Six joints of each robot, at ankles and shoulders, need an output shaft: 300 a year. It takes 90 N m at peak from a planet carrier to the next link, and leads a cable with its crimp contacts through the drive, which needs a 7 mm way.

Zero is the front of the output bearing, plus is outward.

- Link: seats at +11 on a 14 mm bore, with six M4 screws on a 38 circle and a 4 mm dowel on the same circle, midway between two screws.
- Lip seal: runs on 50 mm, from +3 to +7.
- Bearing: 50 bore, 0 to -8; your part must clamp its inner ring.
- Carrier: fills the bearing, with a shoulder behind the inner ring and its front 0.02 mm behind the ring's, takes the same screws and dowel, and has a 12 mm bore.
- Rotor: spins round the axis with a 12 mm bore, back to -44.5.
- Encoder ring: 10 mm bore, seated at -45, its end at -50.

One turned piece can be flange, seal track and cable tube at once, so all of them stay concentric. I take 7075. Bare, it is too soft for the seal's track: the lip would wear a groove into it and leak. So the track is hard-anodised 0.03 mm thick and polished to Ra 0.4. The coat grows 0.015 mm outward on every face, so the track is turned to 49.97 mm and finishes at 50 mm. The link's spigot, the pilot, the encoder ring's seat and the dowel hole are masked, as that growth would spoil their fits.

The flange is 50 mm, which is the seal's track. Behind it a collar of 53 mm overlaps the bearing's inner ring by 1.5 mm all round. The six M4 screws pass through flange and collar into the carrier and pinch the ring on the way.

At peak, 90 N m on a 19 mm radius is 4.7 kN. With a friction of 0.2 each screw must clamp with 3.9 kN, which an M4 cap screw can give. The dowel keeps the angle.

A 12.01 mm pilot presses into the carrier and centres the shaft. Behind it the tube drops to 11 mm, so it clears the spinning rotor by 0.5. An 8 mm bore leaves a 1.5 mm wall. The last step, to 10 mm, gives the encoder ring a shoulder. The bore flares at the front, where the cable leaves.

The part in CadQuery (millimetres):

```python
"""Limb drive output shaft. Here z = 0 is the housing's front face, 4 mm outward of the bearing's front, which is the brief's zero."""

import cadquery as cq

SEAT = 0.02
RING_FIT = 0.01  # interference on diameter of the pilot in the carrier
SLIP = 0.03
LEAD_IN = 0.5
CLEARANCE = {2.5: 2.9, 3: 3.4, 4: 4.5, 5: 5.5, 6: 6.6, 8: 9.0}
BOARD_T = 1.6

# The housing's front face is z = 0, the output points to +z
plate = 6  # thickness of the link that it is screwed to
flange = (6, 38, 4)  # screws into the hub of the planet carrier: count, circle, thread
roller = (50, 66, 8)  # crossed-roller bearing: bore, outside, width
seal = (50, 58, 4)  # stock lip seal of the slim G series: shaft, outside, width
gear = 17  # length of the reducer
motor = 16  # length of the stator
bore = 8  # cable way

BEARING_Z = -4
SEAL_Z = -1
SPIGOT_H = 2
CHEEK = 3  # of the ring gear and of the carrier, behind the bearing; the output screws end before the planets begin
OUTPUT_TRACK = (-3, -5.3, -8)  # the output's encoder ring, from the motor's back: its shoulder, the face that the chip reads, the end of its hub

face = plate + 1  # the output face
hub = roller[0] + 3  # the collars that clamp the bearing's inner ring
wall_z = BEARING_Z - roller[2]
gear_z = wall_z - gear
motor_z = gear_z - 1 - motor
board_z = motor_z - 7

way, spigot, track, pipe = bore / 2, (bore + 6 - SLIP) / 2, seal[0] / 2, (bore + 3) / 2
pilot = pipe + (1 + RING_FIT) / 2
collar, shoulder, end = SEAL_Z - 0.5, motor_z + OUTPUT_TRACK[0], board_z - BOARD_T

# The track is drawn as finished: hard-anodised 0.03 thick and polished to Ra 0.4. Spigot, pilot, encoder ring's seat and dowel hole are masked
part = (
    cq.Workplane("XZ")
    .polyline([
        (way, face), (way + 1.5, face + SPIGOT_H), (spigot - 0.4, face + SPIGOT_H), (spigot, face + SPIGOT_H - 0.4), (spigot, face),
        (track - LEAD_IN, face), (track, face - 1.5), (track, collar), (hub / 2, collar), (hub / 2, BEARING_Z),
        (pilot, BEARING_Z), (pilot, wall_z - CHEEK + 1), (pipe, wall_z - CHEEK), (pipe, shoulder),
        (pipe - 0.5, shoulder), (pipe - 0.5, end + 0.5), (pipe - 0.7, end), (way + 0.3, end), (way, end + 1),
    ])
    .close()
    .revolve(360, (0, 0, 0), (0, 1, 0))
)

# A bolt circle that is symmetric about y and leaves the y axis free for the dowel
count, circle, thread = flange
screw_holes = (
    cq.Workplane("XY", origin=(0, 0, face))
    .polarArray(circle / 2, 90 + 180 / count, 360, count)
    .circle(CLEARANCE[thread] / 2)
    .extrude(BEARING_Z - face)
)
dowel_hole = (
    cq.Workplane("XY", origin=(0, 0, face))
    .center(0, circle / 2)
    .circle((thread - SEAT) / 2)
    .extrude(BEARING_Z - face)
)

result = part.cut(screw_holes).cut(dowel_hole)
```
